A pole transformer's low-voltage overhead terminal has to pass 104 A from a bushing's M12 stem to a 50 mm² jumper that rises at 60°, and it must withstand 1,000 N sideways. The stem reaches 14 mm above the terminal's underside, which presses a gasket in a 26 mm recess; round that is a porcelain rim 48 mm across with a 1.5 mm edge radius, notched for a 5 mm peg 15.5 mm from the axis and 120° round from the jumper. The jumper's clamp has an M12 stud 15 mm long, a 19 mm shoulder and its mouth 76 mm beyond that shoulder, where the pull acts; the terminal stands in rain at -25 to +40 °C, and 500 are made a year.

The sideways pull decides the shape. The clamp's mouth ends up 119 mm above the cap's underside and 44 mm from its axis.

The pull tries to tip the cap, and the stem holds it down. A 46 mm hexagon reaches the flat edge of the rim, 22.5 mm out, so the cap needs 1,000 N x 119 / 22.5 = 5.3 kN from the stem, or 63 MPa on 84 mm². A 38 mm hexagon would bear only 19 mm out and raise that to 6.3 kN. The pull can also twist the cap with 1,000 N x 44 mm = 44 N m, so a hole in the hexagon takes the peg.

Above the hexagon the body is 32 mm round, and the whole cap is 60 mm high. Its top is bevelled square to the jumper, which seats the clamp's whole shoulder. That height leaves about 10 mm of brass between the clamp's hole and the stem's.

The cap is turned from brass hexagon bar, then bevelled, drilled and tapped.

The model, in build123d:

```python
"""Small cap."""

from math import copysign, cos, radians, sin, sqrt, tan
from build123d import *

PITCH = {5: 0.8, 6: 1, 8: 1.25, 10: 1.5, 12: 1.75}
DRILL_POINT = 140
JIG_POINT = 118
PEG_D = 5
PEG_L = 12
PEG_OUT = 3.5
PEG_R = 15.5
PEG_TURN = 120
STEM_D = 12
STEM_IN_CAP = 14
STEM_TAPPED = STEM_IN_CAP + 3
CAP_AF = 38
CAP_HEX_H = 20
CAP_D = 32
CAP_H = 42
CAP_FACE = 12
LV_CAP_AF = 46
LV_CAP_H = 60
LV_PIVOT = 43
LV_RISE = 60
CLAMP_STUD = 15
CLAMP_TAPPED = CLAMP_STUD + 3
UP = (0, 0, 1)
RIGHT = (1, 0, 0)


def polar(r, angle, z=0):
    return Vector(r * cos(radians(angle)), r * sin(radians(angle)), z)


def aimed(turn, rise):
    return polar(cos(radians(rise)), turn, sin(radians(rise)))


def facing(point, way):
    """A place whose z points along way and whose x lies level."""
    across = Vector(UP).cross(Vector(way))
    return Location(Plane(point, x_dir=across if across.length > 1e-6 else RIGHT, z_dir=way))


def half_section(points):
    """A section to revolve about Z, from corners (r, z) or (r, z, fillet radius)."""
    with BuildSketch(Plane.XZ) as section:
        with BuildLine():
            Polyline([p[:2] for p in points], close=True)
        make_face()
        for r, z, radius in (p for p in points if len(p) == 3):
            fillet(section.vertices().sort_by_distance((r, z, 0))[0], radius)
    return section.sketch


def turned(points):
    with BuildPart() as part:
        revolve(half_section(points), Axis.Z)
    return part.part


def hexagon(af, height, z=0):
    """A hexagon with both ends chamfered at 30 degrees."""
    point = af / sqrt(3) + 0.1
    drop = (point - af / 2) * tan(radians(30))
    with BuildPart() as part:
        with BuildSketch(Plane.XY.offset(z)):
            RegularPolygon(af / 2, 6, major_radius=False)
        extrude(amount=height)
        face = af / 2 - 0.1
        revolve(half_section([(0, z), (face, z), (point, z + drop), (point, z + height - drop), (face, z + height), (0, z + height)]), Axis.Z, mode=Mode.INTERSECT)
    return part.part


def tap_drill(d, pitch):
    return round(d - pitch, 1)


def drilled(d, mouth, floor, point=DRILL_POINT):
    """Corners of a blind hole, from its mouth to the drill's point."""
    return [(d / 2, mouth), (d / 2, floor), (0, floor + copysign(d / 2 / tan(radians(point / 2)), floor - mouth))]


def tapped(d, mouth, floor, pitch=None, point=DRILL_POINT):
    """Corners of a blind thread, drilled two pitches deeper than it is tapped."""
    pitch = pitch or PITCH[d]
    return [(d / 2, mouth), (d / 2, floor), *drilled(tap_drill(d, pitch), floor, floor + copysign(2 * pitch, floor - mouth), point)]


def cap_port(rise, pivot):
    """Where a line clamp seats on its cap."""
    return facing(Vector(0, 0, pivot) + aimed(0, rise) * CAP_FACE, aimed(0, rise))


LV_PORT = cap_port(LV_RISE, LV_PIVOT)


def blind_thread(d, mouth, floor, point=DRILL_POINT):
    return turned([(0, mouth), *tapped(d, mouth, floor, point=point)])


def terminal_cap(height=CAP_H, af=CAP_AF):
    with BuildPart() as part:
        revolve(half_section([(0, 0), (CAP_D / 2, 0), (CAP_D / 2, height, 5), (0, height)]), Axis.Z)
        add(hexagon(af, CAP_HEX_H))
        add(blind_thread(STEM_D, 0, STEM_TAPPED), mode=Mode.SUBTRACT)
    return part.part


def pegged_cap(height=CAP_H, af=CAP_AF):
    hole = turned([(0, 0), *drilled(PEG_D, 0, PEG_L - PEG_OUT, JIG_POINT)])
    with BuildPart() as part:
        add(terminal_cap(height, af))
        with Locations(polar(PEG_R, PEG_TURN)):
            add(hole, mode=Mode.SUBTRACT)
    return part.part


with BuildPart() as part:
    add(pegged_cap(LV_CAP_H, LV_CAP_AF))
    split(bisect_by=Plane(LV_PORT), keep=Keep.BOTTOM)
    add(LV_PORT * blind_thread(STEM_D, 0, -CLAMP_TAPPED), mode=Mode.SUBTRACT)

result = part.part
```
